- Turns the push of a crank's rod into torque on a lift shaft.
- Shaft (the datum): a steel hexagon, 40 mm across flats. A dimple in one flat takes the point of an M8 set screw, which places the arm along the shaft.
- Rod pin: 70 mm from the shaft's axis, in line with a corner of the hexagon. Seen from the side away from the rod, with the pin upward, the dimple faces left.
- The pin is pressed in from that side. It has a 20 mm seat, 17.5 long, and behind it a head 23 in diameter and 1.5 thick, which mustn't stand proud.
- Load: 7 kN at right angles to the arm, beside it on the overhung pin. The load swings round the pin as the arm turns 51°.
- 300 a year.

The arm carries 7 kN x 70 mm = 490 N m into the hexagon. A flat S355 plate, 20 mm thick, does this without a weld; it is laser cut, and the hexagon is then broached.

The hub has a radius of 34 mm. The hexagon's corners reach 23, so 11 mm of wall stays over them. The eye has a radius of 18, and straight flanks run tangent from hub to eye, widest where the bending is greatest.

The overhung pin rocks in its seat as the load swings, and a press fit alone could let it creep out. So the seat has a counterbore behind it, 24 mm wide and 2.5 deep: the head bears on its floor, 1 mm below the surface. In plate of exactly 20 mm that leaves the 17.5 mm of seat that the pin needs. As rolled the plate is 19.4 to 21.3 thick, so the counterbore's depth is set from the rod's side, to leave 17.5 mm of seat: it comes out 1.9 to 3.8 deep, and the head still lies at least 0.4 mm below the surface.

An M8 thread runs in from the hub's edge to one flat. Its 14 mm of length hold the set screw, which only places the arm; the hexagon takes the torque.

The model, in FreeCAD:

```python
"""Drive arm."""

import math
import FreeCAD as App
import Part
from FreeCAD import Vector

LEAD_IN = 0.5  # chamfer of the pin's seat
PLATE = 20  # thickness of the arm's steel plate
SHAFT_HEX = 40
HEX_PLAY = 0.06
LEVER = 70
ARM_HUB = 34
ARM_EYE = 18
STUD_D = 20
PIN_SINK = (24, 2.5)


def polar(r, degrees, about=(0, 0)):
    return Vector(about[0] + r * math.cos(math.radians(degrees)), about[1] + r * math.sin(math.radians(degrees)), 0)


def heading(a, b):
    return math.degrees(math.atan2(b[1] - a[1], b[0] - a[0]))


def crank_pin_seat(shape, place):
    """Down the -z of its place: a counterbore for the pin's head, then the seat with its lead-in."""
    floor = place - Vector(0, 0, PIN_SINK[1])
    neck = floor - Vector(0, 0, LEAD_IN)
    shape = shape.cut(Part.makeCylinder(PIN_SINK[0] / 2, PIN_SINK[1], floor))
    shape = shape.cut(Part.makeCone(STUD_D / 2, STUD_D / 2 + LEAD_IN, LEAD_IN, neck))
    return shape.cut(Part.makeCylinder(STUD_D / 2, neck.z, Vector(neck.x, neck.y, 0)))


DRIVE_ARM_EYES = [(0, LEVER)]


def arm_outline(eye):
    """A hub with a tapering arm, tangent to hub and eye."""
    way, spread = heading((0, 0), eye), math.degrees(math.acos((ARM_HUB - ARM_EYE) / math.hypot(*eye)))
    hub_start, hub_end = polar(ARM_HUB, way + spread), polar(ARM_HUB, way - spread)
    eye_start, eye_end = polar(ARM_EYE, way - spread, eye), polar(ARM_EYE, way + spread, eye)
    return Part.Face(Part.Wire([
        Part.Arc(hub_start, polar(ARM_HUB, way + 180), hub_end).toShape(),
        Part.LineSegment(hub_end, eye_start).toShape(),
        Part.Arc(eye_start, polar(ARM_EYE, way, eye), eye_end).toShape(),
        Part.LineSegment(eye_end, hub_start).toShape(),
    ]))


eye = DRIVE_ARM_EYES[0]

arm = arm_outline(eye).extrude(Vector(0, 0, PLATE))

hex_radius = (SHAFT_HEX + HEX_PLAY) / 2 / math.cos(math.radians(30))
hexagon = Part.makePolygon([polar(hex_radius, 30 + 60 * i) for i in range(6)] + [polar(hex_radius, 30)])
arm = arm.cut(Part.Face(hexagon).extrude(Vector(0, 0, PLATE)))

arm = crank_pin_seat(arm, Vector(*eye, PLATE))

# M8, for the set screw
arm = arm.cut(Part.makeCylinder(4, ARM_HUB, Vector(-ARM_HUB, 0, PLATE / 2), Vector(1, 0, 0)))

result = arm
Part.show(result)
```
